- Folding propeller blade for a small quadcopter. Two make one rotor that turns clockwise seen from above.
- Datum, mm: the blade's pivot, 5.35 from the rotor's axis, with z up from the hub's face.
- Hub post: 3.5 across at its foot, 3.35 at its top, 3.9 high, closed by a flat screw head 4.7 across and 0.7 thick. The blade must swing freely on it.
- Its fellow pivots 10.7 away at the same height; folded, both point the same way.
- Each rotor must give 0.59 N at 6,500 rpm for about 6 mN m, and 1.2 N at 9,400 rpm for at most 13 mN m.
- The fuselage comes within 72.9 of the rotor's axis.
- Strikes on branches and grass are common; 0 to 40 °C.
- 200,000 a year.

Low torque calls for the largest disc that fits. With 64 mm from pivot to tip the radius is 69.4 mm, which leaves about 3.5 mm to the fuselage.

The blade is moulded in unfilled PA6, which is tough and bends in a strike. It is about 16 mm wide at its broadest. The pitch falls from about 18° there to 8° at the tip, as the speed rises. The section is a cambered aerofoil, 1.9 mm thick at the root and 0.9 at the tip. Its edges are 0.6 mm so that they fill, which costs some torque.

A blade weighs about 1 g with its centre 31 mm from the rotor's axis, so at 9,400 rpm it pulls on its post with about 30 N. The eye is therefore 6.7 mm across and 4.4 high. Its bore has the post's draft and 0.2 mm of play. The screw head sinks into the top and leaves 0.2 mm of end play.

Folded, the high leading edge of one blade lies over the low trailing edge of the other, so they overlap like tiles.

The part in CadQuery (millimetres):

```python
"""Blade A."""

import math
import cadquery as cq

DRAFT = 1.0
GAP, LEAD_IN = 0.1, 0.3
POST_D = 3.4
POST_H = 3.9
EYE_D = 6.7
EYE_H = 4.4
WAFER_D = 4.7
BLADE = [(1.0, -2.0, 2.3, 2.0, 1.5, 1.9), (5, -4.2, 3.2, 3.9, 1.0, 1.8), (10, -6.3, 4.3, 6.0, 0.0, 1.6), (16, -7.1, 4.8, 7.7, -0.6, 1.4), (26, -7.1, 4.6, 8.4, -0.5, 1.3),
         (37, -6.4, 4.1, 8.0, 0.3, 1.2), (48, -5.3, 3.7, 6.7, 1.4, 1.1), (57, -4.1, 3.8, 4.6, 2.5, 1.0), (64, -3.1, 4.1, 2.1, 3.4, 0.9)]
BLADE_EDGE, BLADE_CAMBER = 0.6, 0.045  # the edges end in the least wall that the shop moulds in nylon
AEROFOIL = [(0, 0), (0.03, 0.48), (0.1, 0.79), (0.3, 1), (0.5, 0.88), (0.75, 0.52), (1, 0)]  # along the chord, and the share of the thickness beyond the edge's


def lean(height, angle=DRAFT):
    return height * math.tan(math.radians(angle))


def mouth(d):
    """Lead-in chamfer on a hole of d that opens at the base and runs up from it."""
    return cq.Workplane("XY").circle(d / 2 + LEAD_IN).extrude(LEAD_IN + GAP, taper=45)


def row_at(rows, s):
    """The row at s, on curves through the given rows that never overshoot them."""
    k = max(0, min(sum(r[0] <= s for r in rows) - 1, len(rows) - 2))
    rate = lambda i: [(b - a) / (rows[i + 1][0] - rows[i][0]) for a, b in zip(rows[i], rows[i + 1])]
    slope = lambda i: [2 * p * q / (p + q) if p * q > 0 else 0 for p, q in zip(rate(max(i - 1, 0)), rate(min(i, len(rows) - 2)))]
    h = rows[k + 1][0] - rows[k][0]
    t = (s - rows[k][0]) / h
    return [(1 + 2 * t) * (1 - t) ** 2 * a + t * (1 - t) ** 2 * h * p + t * t * (3 - 2 * t) * b + t * t * (t - 1) * h * q for a, b, p, q in zip(rows[k], rows[k + 1], slope(k), slope(k + 1))]


def blade_camber(s):
    """Leading edge, mid-chord point and trailing edge of the blade's middle surface, and its thickness."""
    _, x0, z0, x1, z1, thick = row_at(BLADE, s)
    return cq.Vector(x0, -s, z0), cq.Vector((x0 + x1) / 2, -s, (z0 + z1) / 2 + BLADE_CAMBER * (x1 - x0)), cq.Vector(x1, -s, z1), thick


def blade_stations():
    return [BLADE[0][0] + (BLADE[-1][0] - BLADE[0][0]) * k / 17 for k in range(18)]


def blade_bore():
    """It has the post's draft."""
    depth = POST_H - 2 * GAP
    return cq.Workplane("XY").circle((POST_D + 0.15) / 2 + lean(depth)).extrude(depth, taper=DRAFT)


def blade_section(s):
    """A cambered aerofoil with a round nose and a thin trailing edge."""
    lead, middle, trail, thick = blade_camber(s)
    camber = middle - (lead + trail) * 0.5
    point = lambda u, share, way: lead + (trail - lead) * u + camber * (4 * u * (1 - u)) + cq.Vector(0, 0, way * (BLADE_EDGE + (thick - BLADE_EDGE) * share) / 2)
    upper, lower = (cq.Edge.makeSpline([point(u, share, way) for u, share in AEROFOIL], parameters=[math.sqrt(u) for u, _ in AEROFOIL]) for way in (1, -1))
    return cq.Wire.assembleEdges([
        upper,
        cq.Edge.makeLine(upper.endPoint(), lower.endPoint()),
        lower,
        cq.Edge.makeLine(lower.startPoint(), upper.startPoint()),
    ])


def blade():
    aerofoil = cq.Solid.makeLoft([blade_section(s) for s in blade_stations()])
    wafer_seat = (
        cq.Workplane("XY")
        .workplane(offset=POST_H - 2 * GAP)
        .circle((WAFER_D + 0.2) / 2)
        .extrude(EYE_H - (POST_H - 2 * GAP))
    )
    return (
        cq.Workplane("XY")
        .circle(EYE_D / 2)
        .extrude(EYE_H)
        .faces(">Z")
        .edges()
        .chamfer(0.25)
        .union(cq.Workplane(obj=aerofoil))
        .cut(blade_bore())
        .cut(mouth(POST_D + 0.3))
        .cut(wafer_seat)
    )


result = blade()
```
